In a spring-applied brake, a plate is pushed by six 77 N springs on a 107 mm circle against a friction disc, and drawn back 0.2 mm by a ring magnet. The magnet's iron is 120 mm outside and 64 inside, with its coil groove from 76 to 94 mm; the disc's lining runs from 78 to 95 mm, and its 57 mm boss stands 1 mm proud toward the plate. Three fixed 8 mm posts on a 104 mm circle, 120° apart and midway between springs, must stop the plate from turning under 7 N m while it slides along them. Their length will be cut to suit, nobody adjusts the gap afterwards, and 20,000 are made a year.

The plate is part of the magnet's circuit as well as a pressure plate, so it is plain low-carbon DC01. At 4.6 mm thick it offers 2π x 38 x 4.6 = 1,100 mm² to the flux at the inner pole's edge, close to that pole's own 1,320 mm².

It is 120 mm outside, to cover the outer pole but for the notches. The bore is 60 mm and lets the disc's boss stand inside it.

Three notches 8.3 mm wide slide on the posts, each taking 7 / 0.052 / 3 = 45 N. They are open to the rim because a closed hole would leave 3.85 mm of metal outside it, less than the sheet's thickness, which is hard to punch cleanly.

After blanking, both faces are ground. Thickness counts directly in the 0.2 mm gap, and stamped sheet alone would not hold it.

CAD program (CadQuery, mm):

```python
"""Brake armature. Its notches slide on the spacers, which take the braking torque."""

import cadquery as cq

BRAKE_D = 120
BRAKE_PCD = 104
BRAKE_SCREWS, BRAKE_SCREW_ANGLE = 3, 30
BRAKE_PLATE_BORE, BRAKE_PLATE_T = 60, 4.6
SPACER_D, SPACER_PLAY = 8, 0.3

NOTCH_W = SPACER_D + SPACER_PLAY
NOTCH_START = BRAKE_PCD / 2 - NOTCH_W / 2

notch = (
    cq.Workplane("XY", origin=(NOTCH_START, 0, 0))
    .box(BRAKE_D / 2 + 3 - NOTCH_START, NOTCH_W, BRAKE_PLATE_T, centered=(False, True, False))
    .edges("|Z and <X")
    .fillet(4)
)

armature = (
    cq.Workplane("XY")
    .circle(BRAKE_D / 2)
    .circle(BRAKE_PLATE_BORE / 2)
    .extrude(BRAKE_PLATE_T)
)
for i in range(BRAKE_SCREWS):
    angle = BRAKE_SCREW_ANGLE + i * 360 / BRAKE_SCREWS
    armature = armature.cut(notch.rotate((0, 0, 0), (0, 0, 1), angle))

result = armature
```
